A robot's position encoders keep their count from a battery cell on a small board. The board must come out through the connector panel without disturbing any connector, and this lid carries it.

Positions are from the centre of the panel's opening:
- The opening is 48 mm wide and 104 mm high.
- Two M5 screws pass through lid and panel into the casting behind, 65 mm above and below.
- Connectors stand about 35 mm to the left and right. The right one's locking lever, which stands further out than the lid, reaches in to 32.5 mm.
- The board is 100 by 44 mm, upright, on four M3 threaded standoffs at 45 mm above and below and 17 mm to each side. Their studs are 4 mm long.
- A soft gasket lies between lid and panel. The joint is hosed down (IP56).
- Annual need: 200.

Everything has to leave in one move, so the lid holds the board on its back and only two screws keep it on the robot. The board clears the opening by 2 mm all round.

I cut the lid from 4 mm S235. That thickness gives the 4 mm studs a full thread, so the standoffs screw straight into the lid and need no nuts outside. But their four holes run right through the lid inside the gasket's line, and hose water would creep along dry threads to the board. So each stud is screwed in with liquid thread sealant. That sets on bare metal, so the four holes are plugged while the lid is powder-coated. The thickness also keeps the lid flat between screws 130 mm apart, where a thin sheet would bow and let the gasket go slack.

The outline is 62 by 144 mm with 6 mm corners. That covers the opening by 7 mm at the sides and clears the connectors' bodies by about 4 mm. The locking lever on the right is only 1.5 mm away, so the lid has to be drawn straight out. Above and below it overlaps by 20 mm, to take in the 5.5 mm screw holes outside the sealing line. Powder coating protects it from water.

The model, in CadQuery:

```python
"""Battery hatch."""

import cadquery as cq

CLEAR = {3: 3.4, 4: 4.5, 5: 5.5, 6: 6.6, 8: 9, 10: 11, 12: 13.5, 16: 18}
PANEL = (312, 144, 4)
HATCH = (62, *PANEL[1:])
HATCH_SCREWS = [(0, -130 / 2), (0, 130 / 2)]
BOARD_SCREWS = [(x, y) for x in (-34 / 2, 34 / 2) for y in (-90 / 2, 90 / 2)]

hatch = (
    cq.Workplane("XY")
    .box(*HATCH, centered=(True, True, False))
    .edges("|Z")
    .fillet(6)
)
hatch = (
    hatch.faces(">Z")
    .workplane(origin=(0, 0, HATCH[2]))
    .pushPoints(HATCH_SCREWS)
    .hole(CLEAR[5])
)
hatch = (
    hatch.faces(">Z")
    .workplane(origin=(0, 0, HATCH[2]))
    .pushPoints(BOARD_SCREWS)
    .hole(3)  # M3, kept free of powder; the studs go in with thread sealant
)

result = hatch
```
